Dust and splashes (IP54) must stay out of a robot's wrist joint where its plastic cap meets the cast housing. Design the seal for that joint.

Both faces are flat, parallel and 1.35 mm apart when the cap's screws are tight; stops set this gap. The plane is tilted by 22.2° from square to the joint's axis. Seen along that axis, the housing's rim is two half circles of radius 50 mm, 32 mm apart, joined by straight sides, and its wall is 4.5 mm thick. The cap's wall is 2.8 mm and lands between 46.2 and 50 mm from those centres.

The cap comes off at each repair and the seal should stay on the housing. Its screws can press only lightly. 400 a year.

Light screws rule out solid rubber, so I choose soft self-adhesive foam, die cut from sheet. It must have closed cells: open ones, squeezed this little, would soak up splashes and pass them into the joint. At 2 mm it is squeezed by a third in the 1.35 mm gap. The adhesive keeps it on the housing when the cap comes off.

A slanted cut through a round barrel is an ellipse. In its own plane the gasket is therefore stretched along its length by 1 / cos 22.2° = 1.08: the half circles become half ellipses, and their centres lie 34.6 mm apart. Cut with plain half circles, it would miss the rim at both ends.

Across the rim it runs from 45.5 to 49.6 mm, a band 4.1 mm wide. The inner edge is flush with the housing's wall. The outer edge stays 0.4 mm back, so the squeezed foam doesn't bulge out of the seam.

The model, in FreeCAD:

```python
"""Small cap gasket."""

import math
import FreeCAD as App
import Part
from FreeCAD import Vector

r = 50  # nose and barrel
bulge = 32  # the barrel stands out this far opposite the neck
rim_low = 88  # slanted rim at the end of the bulge
rim_high = 142  # and over the neck
wall = 4.5
GASKET = 2

rim_slope = math.atan2(rim_high - rim_low, 2 * r + bulge)
stretch = 1 / math.cos(rim_slope)


def slab(radius):
    back = -bulge * stretch
    front_ellipse = Part.Ellipse(Vector(0, 0, 0), radius * stretch, radius)
    back_ellipse = Part.Ellipse(Vector(back, 0, 0), radius * stretch, radius)
    outline = Part.Wire([
        Part.ArcOfEllipse(front_ellipse, 0, math.pi / 2).toShape(),
        Part.LineSegment(Vector(0, radius, 0), Vector(back, radius, 0)).toShape(),
        Part.ArcOfEllipse(back_ellipse, math.pi / 2, 3 * math.pi / 2).toShape(),
        Part.LineSegment(Vector(back, -radius, 0), Vector(0, -radius, 0)).toShape(),
        Part.ArcOfEllipse(front_ellipse, 3 * math.pi / 2, 2 * math.pi).toShape(),
    ])
    return Part.Face(outline).extrude(Vector(0, 0, GASKET))


result = slab(r - 0.4).cut(slab(r - wall))
Part.show(result)
```
